Each guide arm of the carriage ends in a roller that leans on the upright plate. The part I need fills the 16 mm between the arm's bar and the roller's bracket, and backs the bracket up. Heights are from the bar's middle line. The bar's end is 12 mm wide and 18 mm high, with two M4 threads at ±4.5 mm. The bracket is 3 mm steel, 22 mm wide, with 4.5 mm holes at the same heights; its flat leg runs from −14 to +27 mm and then bends away from the arm. The roller's middle is at 39.5 mm.

The plate pushes the roller back toward the bar with up to 100 N. There is spatter about, and hands get near it when the arm is set. 600 a year, two to a carriage.

With support only as high as the bar, the bracket would bend over the bar's top edge at 9 mm: 100 N x 30.5 mm on a leg of 22 x 3 mm makes 92 MPa. So the post goes up to 30 mm and backs the leg right to its bend. The free lever shrinks to 12.5 mm and the stress to 38 MPa.

The post is a plain block of 16 x 20 x 41 mm, from 11 mm below the line to 30 above. Two 4.5 mm holes run through it, so long M4 screws clamp bracket, post and bar together. Under the push it leans on the bar's upper edge, and the lower screw holds it with about 200 N, little for an M4.

That suits 6061 flat bar, sawn to length. The four upright edges get 2.5 mm chamfers, which are kinder to hands. Anodising finishes it.

The model, in OpenSCAD:

```openscad
// Roller post. Stands between the bar's end and the roller's bracket; its origin lies on the bracket's face, at the height of the bar's middle line.

$fn = 96;

CLEAR = 4.5;  // M4
eps = 0.01;

// the post on each bar's end
HEAD_L = 16;
HEAD_W = 20;
HEAD_FOOT = -11;
HEAD_TOP = 30;
HEAD_CORNER = 2.5;
BRACKET_SCREWS = [-4.5, 4.5];

module patch(x0, x1, y0, y1) {
    translate([x0, y0]) square([x1 - x0, y1 - y0]);
}

module plan() {
    hull() {
        patch(0, HEAD_L, -HEAD_W / 2 + HEAD_CORNER, HEAD_W / 2 - HEAD_CORNER);
        patch(HEAD_CORNER, HEAD_L - HEAD_CORNER, -HEAD_W / 2, HEAD_W / 2);
    }
}

difference() {
    translate([0, 0, HEAD_FOOT])
        linear_extrude(HEAD_TOP - HEAD_FOOT) plan();
    for (z = BRACKET_SCREWS)
        translate([-eps, 0, z]) rotate([0, 90, 0])
            cylinder(d = CLEAR, h = HEAD_L + 2 * eps);
}
```
